- Job: fix the ankle roll servo, lying on its side, to a walking robot's flat foot.
- Datum: the servo's output axis, z; x points down, y across the foot.
- Servo: ledges at z = ±19.5, with M2.5 threads in both at x = 17.3, y = 3, -19 and -41. The case reaches x = 20.1. Horn and covers, 28 mm wide about x = 0, stand out from the ledges.
- Foot: a flat 1.9 mm plate whose top is at x = 27. M3 x 6 screws come from below at y = -17 and 6, z = ±10.
- The ankle block turns beyond z = 27.5.
- Loads at stall: 10.4 N m about the axis, together with 150 N upward at z = 27.5.
- Four a year. Carpet, dust and knocks.

A channel laid over the servo's lower side reaches both ledges and gives a flat web to stand on the foot. It is laser-cut and folded from 5052-H32, with 0.15 mm of play a side.

The thickness comes from the web between a flange and the nuts. The torque puts 236 N on each flange screw. The pull acts at y = 0, so it adds 156 N on the screw at y = 3 in the horn-side flange. Together that is about 390 N, 7.5 mm from the nut's edge. On half the 47 mm length it would make about 207 MPa at 1.9 mm, over the yield of 190, and the web could bend at stall. So the sheet is 2.28 mm thick. The arm grows to 7.6 mm with it, and the stress is about 145 MPa.

The flanges end at x = 14.4, which is 0.4 mm clear of horn and cover. The web's lower face lies on the foot at x = 27, which leaves 4.6 mm under the case, room for self-clinching nuts and screw ends. The nuts sit on the inner face, so the screws pull them into the sheet. Two small spare holes lie between the screws in each flange.

The part in CadQuery (millimetres):

```python
"""Foot frame."""

import cadquery as cq

THICK = 2.28  # of the sheet; 1.9 would yield at stall
FOLD_PLAY = 0.15  # a side, between a folded channel and the servo that it slides over; its screws spring it shut
CLEAR = {2: 2.2, 2.5: 2.7}  # clearance hole by thread
CLINCH_HOLE = 4.2  # self-clinching nuts and standoffs, M2.5 and M3
CORNER = 2
THROUGH = 250  # length of a cut that passes a whole piece
# Dynamixel EX-106+
HALF, LEDGE, HORN = 20.1, 19.5, 28
SCREW, ROW, SCREW_HOLES = 2.5, 17.3, (3, -19)
COVER_PLAY = 0.4  # between a bracket and horn or cover
FRAME_GAP, FRAME_SPAN = 4.62, (-33, 14)  # the gap and the sheet together reach the foot at x = 27
SPARE_HOLES = (-4.3, -11.7)  # in each flange, between its screws
FOOT_FRAME_NUTS = [(y, z) for y in (-17, 6) for z in (-10, 10)]


def holes(plane, spots, d):
    """Cutters for holes square to a plane, right through."""
    return cq.Workplane(plane).pushPoints(spots).circle(d / 2).extrude(THROUGH, both=True)


def block(x0, x1, half_height, radius):
    """A block along the frame's span, with its two long edges at x1 rounded."""
    length = FRAME_SPAN[1] - FRAME_SPAN[0]
    return (
        cq.Workplane("XY", origin=(x0, FRAME_SPAN[0], -half_height))
        .box(x1 - x0, length, 2 * half_height, centered=False)
        .edges("|Y and >X")
        .fillet(radius)
    )


# A channel over the servo's +x side, in the servo's coordinates; its flanges lie on the ledges.
edge, web, flange = HORN / 2 + COVER_PLAY, HALF + FRAME_GAP, LEDGE + FOLD_PLAY

result = (
    block(edge, web + THICK, flange + THICK, 2 * THICK)
    .cut(block(edge, web, flange, THICK))
    .edges("|Z and <X")
    .fillet(CORNER)
    .cut(holes("XY", [(ROW, y) for y in SCREW_HOLES], CLEAR[SCREW]))
    .cut(holes("XY", [(ROW, y) for y in SPARE_HOLES], CLEAR[2]))
    .cut(holes("YZ", FOOT_FRAME_NUTS, CLINCH_HOLE))
)
```
